A bench vise grips its work between two replaceable faces, and this is one of them; it must bite on steel, stand 14 kN and outlast years of filing and hammering. It sits in a seat 111 mm wide, open at both ends, where it may stand out by up to 3 mm; the seat's ledge lies 20 mm below the jaw's top and its back wall 10 mm behind the gripping plane, with a small radius where ledge and wall meet; two M6 holes, threaded 10.5 mm deep, are tapped into that wall 60 mm apart and 10 mm above the ledge. Nothing may stand proud of the gripping plane, since the two faces meet when the vise is shut, and 8,000 are needed a year.

To bite on steel the face must be harder than the work, so I use C45, milled from flat bar and hardened to about 50 HRC. The back is ground afterwards to seat flat.

The block measures 115 x 20 x 10 mm. It fills its seat in height and depth and stands out 2 mm at each end, and the ledge takes downward blows. A 1.5 mm chamfer on the lower back edge clears the radius in the seat's corner.

Two sets of 90° grooves, 0.7 mm deep and leaning 25° either way, cut the face into diamonds that resist slipping in every direction. Straight V-grooves can be milled with a pointed cutter.

The M6 heads are 6 mm high and sit in counterbores 7 mm deep, so they stay below the groove floors too. That leaves 3 mm under each head and 4.5 mm of steel above and below the counterbore. Its inner corner has a 0.5 mm radius against quench cracks.

The part in CadQuery (millimetres):

```python
"""Jaw insert. The serrated face lies at z = 0, and the edge that sits on the ledge at +y."""

from math import radians, tan
import cadquery as cq

INSERT_W, INSERT_H, INSERT_T, INSERT_HEEL = 115, 20, 10, 1.5
INSERT_SCREWS = [(-30, 0), (30, 0)]
INSERT_SINK = 7
DIAMOND_PITCH, DIAMOND_DEPTH, DIAMOND_LEAN, DIAMOND_ROWS = 2.5, 0.7, 25, 49
SCREW_HOLES = {5: (5.5, 9.5), 6: (6.6, 11)}  # clearance and counterbore for ISO 4762
QUENCH_R = 0.5  # in the corners of hardened pieces


def counterbore(size, depth):
    """The hole for a socket screw in a hardened piece, below z = 0."""
    hole, sink = (d / 2 for d in SCREW_HOLES[size])
    return (
        cq.Workplane("XZ")
        .lineTo(sink, 0)
        .lineTo(sink, -depth + QUENCH_R)
        .tangentArcPoint((sink - QUENCH_R, -depth), relative=False)
        .lineTo(hole, -depth)
        .lineTo(hole, -2 * depth)
        .lineTo(0, -2 * depth)
        .close()
        .revolve(360, (0, 0, 0), (0, 1, 0))
    )


def vee(depth, angle, length):
    """A V groove below z = 0, from the origin along x."""
    half = 1.1 * depth * tan(radians(angle / 2))
    return (
        cq.Workplane("YZ")
        .polyline([(0, -depth), (half, 0.1 * depth), (-half, 0.1 * depth)])
        .close()
        .extrude(length)
    )


insert = (
    cq.Workplane("XY", origin=(0, 0, -INSERT_T))
    .box(INSERT_W, INSERT_H, INSERT_T, centered=(True, True, False))
    .edges("|X and <Z and >Y")
    .chamfer(INSERT_HEEL)
)

for lean in (DIAMOND_LEAN, -DIAMOND_LEAN):
    groove = (
        vee(DIAMOND_DEPTH, 90, 2 * INSERT_H)
        .translate((-INSERT_H, 0, 0))
        .rotate((0, 0, 0), (0, 0, 1), 90 + lean)
        .val()
    )
    grooves = (
        cq.Workplane("XY")
        .rarray(DIAMOND_PITCH, 1, DIAMOND_ROWS, 1)
        .eachpoint(lambda loc: groove.moved(loc))
    )
    insert = insert.cut(grooves)

screw_hole = counterbore(6, INSERT_SINK)
for x, y in INSERT_SCREWS:
    insert = insert.cut(screw_hole.translate((x, y, 0)))

result = insert
```
